A mecanum wheel's rollers each need a stiff core inside a soft tread. With forty rollers a car we need 40,000 cores a year.

The roller turns on a fixed sleeve, 2.9 mm across and 32.4 mm long, between two metal tabs. A plastic bush is pressed into each end of the core: 4.5 mm outside, 4.25 mm of body, and a flange 7.5 mm across and 0.75 thick that takes the thrust against the tab. Leave about 0.6 mm of total end play.

The tread is polyurethane, 30 mm long, 13 mm across in the middle and 9.7 mm at the ends. It is moulded over the core under pressure, with steel pins filling the core's bore, and must not turn or creep along it.

One roller may carry 20 N. The rollers run indoors and dry.

At 40,000 a year a mould pays. Glass-filled nylon stays stiff under the tread's melt, and the polyurethane bonds to it.

The core is 30.2 mm long. With both flanges it measures 31.7 mm, which leaves about 0.65 mm of end play. It stands 0.1 mm out of the tread at each end, so the flanges bear on nylon and not on rubber.

Outside it is 6.6 mm across at the ends, which leaves about 1.5 mm of tread there. The bore is 3.6 mm at its narrowest, clear of the sleeve. The bush seats are 4.5 mm deep and 4.4 mm across at the floor; they grip most there and ease toward the mouth.

The mould parts in the middle. Outside and bore are drafted 0.55 degrees from there toward both ends, so each half and its pin pull straight off. A hexagon collar at the parting, 8 mm across flats and 2 mm long, keys the tread against turning and creeping.

CAD program (FreeCAD, mm):

```python
"""Roller core."""

import math
import FreeCAD as App
import Part
from FreeCAD import Vector

ROLLER_BUSH = (3, 4.5, 5, 7.5, 0.75)  # bore, outside, length, flange and its thickness: one at each end, dry-running
CORE_L, CORE_D, CORE_BORE, CORE_DRAFT = 30.2, 6.6, 3.6, 0.55  # over the bushes' flanges it has 0.65 of end play
CORE_SEAT, CORE_SEAT_DEPTH = ROLLER_BUSH[1] - 0.1, 4.5  # at its floor; with its draft it grips the bush by 0.05 on average
CORE_COLLAR_HEX, CORE_COLLAR_L = 8, 2  # it keys the tread
EDGE_BREAK = 0.3


def hexagon(flat_radius, z):
    radius = flat_radius / math.cos(math.radians(30))
    angles = [math.radians(60 * i) for i in range(6)]
    points = [Vector(radius * math.cos(a), radius * math.sin(a), z) for a in angles]
    return Part.makePolygon(points + points[:1])


end, seat = CORE_L / 2, CORE_L / 2 - CORE_SEAT_DEPTH
draft = math.tan(math.radians(CORE_DRAFT))
mouth = CORE_SEAT / 2 + draft * (CORE_SEAT_DEPTH - EDGE_BREAK)
profile = [Vector(x, 0, z) for x, z in (
    (CORE_BORE / 2, 0), (CORE_D / 2 + draft * end, 0), (CORE_D / 2, end), (mouth + EDGE_BREAK, end), (mouth, end - EDGE_BREAK),
    (CORE_SEAT / 2, seat), (CORE_BORE / 2 + draft * seat, seat))]
half = Part.Face(Part.makePolygon(profile + profile[:1])).revolve(Vector(0, 0, 0), Vector(0, 0, 1), 360)

collar_h = CORE_COLLAR_L / 2
collar_top = CORE_COLLAR_HEX / 2 - collar_h * math.tan(math.radians(2 * CORE_DRAFT))
collar = Part.makeLoft([hexagon(CORE_COLLAR_HEX / 2, 0), hexagon(collar_top, collar_h)], True, True)
collar = collar.cut(Part.makeCylinder(CORE_D / 2 - EDGE_BREAK, collar_h + 2, Vector(0, 0, -1)))
half = half.fuse(collar).removeSplitter()

core = half.fuse(half.mirror(Vector(0, 0, 0), Vector(0, 0, 1))).removeSplitter()

result = core
Part.show(result)
```
